- A loose shelf for a cabinet compartment 203 mm wide and 563 mm deep inside.
- It lies on four steel pins, 5 mm across, that stand 10 mm out of the side walls. Front and rear pins are 448 mm apart, the front ones 37 mm behind the compartment's front.
- The customer lifts it off and moves the pins to change its height.
- It comes out forwards. The open door's edge then stands 2.2 mm into the opening at one side.
- It must not slide forward when things are pulled off it.
- Leads hang down behind it, so leave at least 40 mm there.
- Load 150 N, heated room.
- 2,000 a year.

The open door decides the width. At 197 mm the shelf has 3 mm of play at each side, so it passes the door's edge without being tilted.

It is 15 mm plywood with black melamine. Four recesses in the underside, 6 mm wide and 5 mm deep, drop over the pins and stop the shelf from sliding forward. They hide the pins' full height and leave 10 mm of wood above. Each recess runs 8.5 mm in from the side, and the pin fills 7 mm of it. With 150 N spread over four pins, each carries 38 N. The pin is round and the recess's floor is flat, so they meet along a line and the pin beds in a little. Even wood that crushes at 3 MPa carries this on a strip 38 / (7 × 3) = 1.8 mm wide, with the pin sunk 0.2 mm into it.

The board is cut to 498 mm deep, and 1 mm bands at front and rear make it 500 mm. That leaves 52 mm behind it for leads. The sides stay bare. Outline and recesses are routed from the underside in one set-up.

The part in FreeCAD (millimetres):

```python
"""Shelf, drawn upside down: its underside is at z = 0 and its top at z = -15."""

import FreeCAD as App
import Part
from FreeCAD import Vector

COMPARTMENT_W = 203
BAND = 1
SYSTEM = 32
SHELF_PLAY = 3  # at each side, so that it slides out past the open door
SHELF_W, SHELF_D, SHELF_T = COMPARTMENT_W - 2 * SHELF_PLAY, 500, 15
PEG_D, PEG_L, PEG_SPAN, RECESS_W = 5, 20, 14 * SYSTEM, 6  # shelf pins
SHELF_CUT_D = SHELF_D - 2 * BAND
RECESS_X = (COMPARTMENT_W - PEG_L) / 2 + RECESS_W / 4

board = Part.makeBox(
    SHELF_W, SHELF_CUT_D, SHELF_T, Vector(-SHELF_W / 2, -SHELF_CUT_D / 2, -SHELF_T)
)

x, r = PEG_L / 2, RECESS_W / 2
outline = Part.Wire([
    Part.LineSegment(Vector(-x, -r, -PEG_D), Vector(x, -r, -PEG_D)).toShape(),
    Part.Arc(
        Vector(x, -r, -PEG_D), Vector(x + r, 0, -PEG_D), Vector(x, r, -PEG_D)
    ).toShape(),
    Part.LineSegment(Vector(x, r, -PEG_D), Vector(-x, r, -PEG_D)).toShape(),
    Part.Arc(
        Vector(-x, r, -PEG_D), Vector(-x - r, 0, -PEG_D), Vector(-x, -r, -PEG_D)
    ).toShape(),
])
recess = Part.Face(outline).extrude(Vector(0, 0, PEG_D))

shelf = board.cut([
    recess.translated(Vector(sx * (RECESS_X + PEG_L / 2), sy * PEG_SPAN / 2, 0))
    for sx in (-1, 1)
    for sy in (-1, 1)
])

result = shelf
Part.show(result)
```
